- Body of a lockable ball joint under a desk lamp; 200,000 a year.
- Datum: its lower face, on the axis.
- A 14 mm ball, centred at 20 mm, enters from below and is pressed up against the housing with 300 N. Friction there must hold the lamp.
- The ball's neck is 3.9 mm thick at the ball and 4.8 mm at 13 mm from its centre. It leans 40° all round, and 90° toward the back.
- A 28 mm disc, its underside 13 mm from the ball's centre, swings past the housing.
- A cup 14.7 mm across slides below the ball.
- An M4 locking screw enters at 10 mm height, 70° round from the back, and pushes with 250 N. Opposite it a 2 mm spring pin is pressed in to guide the cup.
- A plug, M16 × 1 and 6 mm long with a 25.5 mm flange, closes the bottom.

The housing has to hold a ball, a fine thread and a loaded cross screw on one axis. It is turned from aluminium 6061, then notched, cross-drilled and anodised.

The 15 mm bore is open below and ends in a conical lip 25° off the axis. The lip touches the ball on a 12.7 mm circle and multiplies the lift by 1 / sin 25° = 2.4. The mouth above it is 12.2 mm, which lets the neck lean just past 40°.

At the back, a notch 5 mm wide with a round end takes the neck down to 90°. The outside is 25.5 mm across, so the disc still clears it by 0.25 mm there.

The wall is 5.25 mm thick at the bore, enough for seven turns of M4. The pin's hole lies on the screw's own line, so both come from one direction.

The model, in FreeCAD:

```python
"""Head housing."""

import FreeCAD as App
import Part
from FreeCAD import Vector
from math import cos, radians, sin

HEAD_D, HEAD_H, HEAD_DOME, HEAD_CORNER, HEAD_TOP_D, MOUTH_D, EDGE = 25.5, 24, 2.2, 1, 13.6, 12.2, 0.3
GROOVE_Z, GROOVE_W, GROOVE_DEPTH = 2, 1.3, 0.4
BORE_D, SEAT_ANGLE, NOTCH_W = 15, 25, 5  # bore, conical lip and the notch at the back
PLUG_M = 16
PLUG_TAP_L = 7.5
BALL_D = 14
BALL_Z = 20
LOCK_M = 4
LOCK_Z = 10
LOCK_HEADING = 160
KEY_PIN_D = 2


def seat_z(r, ball_d=BALL_D, angle=SEAT_ANGLE):
    """Height over a ball's centre at which the cone that touches it has the radius r."""
    return (ball_d / 2 - r * cos(radians(angle))) / sin(radians(angle))


r, root = HEAD_D / 2, HEAD_D / 2 - GROOVE_DEPTH
shoulder_z = HEAD_H - HEAD_DOME

profile = [
    (PLUG_M / 2, 0), (r - EDGE, 0), (r, EDGE),
    (r, GROOVE_Z), (root, GROOVE_Z), (root, GROOVE_Z + GROOVE_W), (r, GROOVE_Z + GROOVE_W),
    (r, shoulder_z), (HEAD_TOP_D / 2, HEAD_H), (MOUTH_D / 2, HEAD_H),
    (MOUTH_D / 2, BALL_Z + seat_z(MOUTH_D / 2)), (BORE_D / 2, BALL_Z + seat_z(BORE_D / 2)),
    (BORE_D / 2, PLUG_TAP_L), (PLUG_M / 2, PLUG_TAP_L),
]
points = [Vector(x, 0, z) for x, z in profile]
housing = Part.Face(Part.makePolygon(points + points[:1])).revolve(Vector(0, 0, 0), Vector(0, 0, 1), 360)
shoulder = [
    e for e in housing.Edges
    if e.BoundBox.ZMin > shoulder_z - 0.1 and e.BoundBox.ZMax < shoulder_z + 0.1
]
housing = housing.makeFillet(HEAD_CORNER, shoulder)

w = NOTCH_W / 2
notch_arc = Part.Arc(Vector(-w, 0, BALL_Z), Vector(0, 0, BALL_Z - w), Vector(w, 0, BALL_Z))
notch_sides = Part.makePolygon([
    Vector(w, 0, BALL_Z), Vector(w, 0, BALL_Z + 10), Vector(-w, 0, BALL_Z + 10), Vector(-w, 0, BALL_Z),
])
notch = Part.Face(Part.Wire([notch_arc.toShape()] + notch_sides.Edges)).extrude(Vector(0, HEAD_D, 0))

heading = Vector(cos(radians(LOCK_HEADING)), sin(radians(LOCK_HEADING)), 0)
lock_origin = Vector(0, 0, LOCK_Z)
lock = Part.makeCylinder(LOCK_M / 2, HEAD_D, lock_origin, heading)
key_pin = Part.makeCylinder(KEY_PIN_D / 2, 2 * HEAD_D, lock_origin - heading * HEAD_D, heading)

result = housing.cut(notch).cut(lock).cut(key_pin)
Part.show(result)
```
